- Closes the rear of a drone's electronics bay against rain and salt spray (IP43), and carries an arming switch, a status lamp and an aerial.
- Datum: mid-height between the frame plates, on the centre line, 1 mm ahead of their rear edge.
- The plates are 44 mm apart and 1.52 mm thick, with 3.4 mm holes 5 mm ahead of the datum and 37 mm to each side, for 2.9 × 9.5 tapping screws.
- At each side the bay ends at an arm clamp. The middle of its flank is 73.5 mm ahead and 87 mm out, and the flank stands at 45°.
- Switch and aerial have M6 threads, 7 and 8 mm long, with 3 mm nuts. The lamp is 44 × 14 mm, with its lead at the back.
- Load: a thumb on the switch, about 50 N.
- 50 a year.

At 50 a year a mould is out of the question, and a bent sheet would need separate corner seals. I print panel and both side wings as one piece in ASA, which stands sunlight. It prints standing on its lower edge, so the walls rise straight and need no support.

The flat panel is 84 mm wide and 3 mm thick where the switch and aerial clamp it; their threads still reach through it and the nut. The wings only keep spray out, so they are 1.6 mm thick. Each ends 0.3 mm short of its clamp, to allow for print error. Left bare, that gap is an open slot 44 mm high at each clamp, through which salt water can creep. So I have both slots filled over their full height with a bead of neutral-cure silicone, which doesn't attack the aluminium clamps. It is laid after the clamps are bolted up and before the upper plate goes on. The bead must be cut to take out the panel or a rear arm, and laid afresh afterwards.

Two 10 mm square bosses run the full 44 mm height. They take a tapping screw from each plate in 2.3 mm pilots 9 mm deep; the screw enters 8. The switch and aerial holes are 6.4 mm, both 6 mm above the middle. The lamp sits below them, over a 6 mm hole for its lead.

The part in build123d (millimetres):

```python
"""Tail panel. Closes the bay from one rear clamp to the other, and carries the arming switch, the status lamp and the receiver's aerial."""

import math
from build123d import *

PILOT = 2.3
DIAGONAL = 900
MOTOR_XY = DIAGONAL / 2 * math.sin(math.radians(45))
FRONT_SWEEP, REAR_SWEEP = 19, 45
CLAMP_STATIONS = (258, 304)
CLAMP_W = 46
PLATE_GAP = 44
INNER = PLATE_GAP / 2
WALL_T = 1.6
WALL_PLAY = 0.3  # filled with a bead of silicone at assembly
PANEL_X, PANEL_W, PANEL_T, PANEL_SCREW_Y = 193, 84, 3, 37
LAMP_Z = -11
SWITCH_AT, STUB_AT = (-14, 6), (24, 6)
AERIAL_THREAD = 6


def plain(at, along, d, depth, **more):
    return dict(at=list(at), along=list(along), d=d, depth=depth, **more)


def drill(holes):
    """Cuts a list of holes out of the part being built; threads stand at their major diameter."""
    for h in holes:
        with Locations(Plane(h["at"], z_dir=h["along"])):
            Cylinder(h.get("ream", h["d"]) / 2, h["depth"], align=BASE, mode=Mode.SUBTRACT)
            if "tap" in h:
                Cylinder(h["tap"] / 2, h["tap_depth"], align=BASE, mode=Mode.SUBTRACT)


BASE = (Align.CENTER, Align.CENTER, Align.MIN)
AHEAD = (-1, 0, 0)
ARMS = [Pos(a * MOTOR_XY, b * MOTOR_XY) * Rot(0, 0, b * (90 - REAR_SWEEP if a > 0 else 90 + FRONT_SWEEP)) for a, b in ((-1, -1), (1, -1), (1, 1), (-1, 1))]


def spot(place, *at):
    return tuple((place * Pos(*at)).position)


PANEL_SCREWS = [(PANEL_X - 5, s * PANEL_SCREW_Y) for s in (-1, 1)]


def wall_plan(points):
    with BuildSketch() as plan:
        with BuildLine():
            Polyline(*points)
            offset(amount=WALL_T / 2)
        make_face()
    return plan.sketch


WALL_END = WALL_T / 2 + WALL_PLAY

with BuildPart() as panel:
    with Locations((-PANEL_T / 2, 0, 0)):
        Box(PANEL_T, PANEL_W, PLATE_GAP)
    with Locations(*[(x - PANEL_X, y, 0) for x, y in PANEL_SCREWS]):
        Box(10, 10, PLATE_GAP)
    x, y, _ = spot(ARMS[2], -CLAMP_STATIONS[1], -CLAMP_W / 2 - WALL_END)
    for s in (-1, 1):
        extrude(wall_plan([(-PANEL_T, s * (PANEL_W / 2 - 1)), (x - PANEL_X, s * y)]), INNER, both=True)
    drill([plain((x - PANEL_X, y, s * INNER), (0, 0, -s), PILOT, 9) for x, y in PANEL_SCREWS for s in (-1, 1)])
    drill([plain((0, y, z), AHEAD, d, PANEL_T) for (y, z), d in ((SWITCH_AT, AERIAL_THREAD + 0.4), (STUB_AT, AERIAL_THREAD + 0.4), ((0, LAMP_Z), 6))])

result = panel.part
```
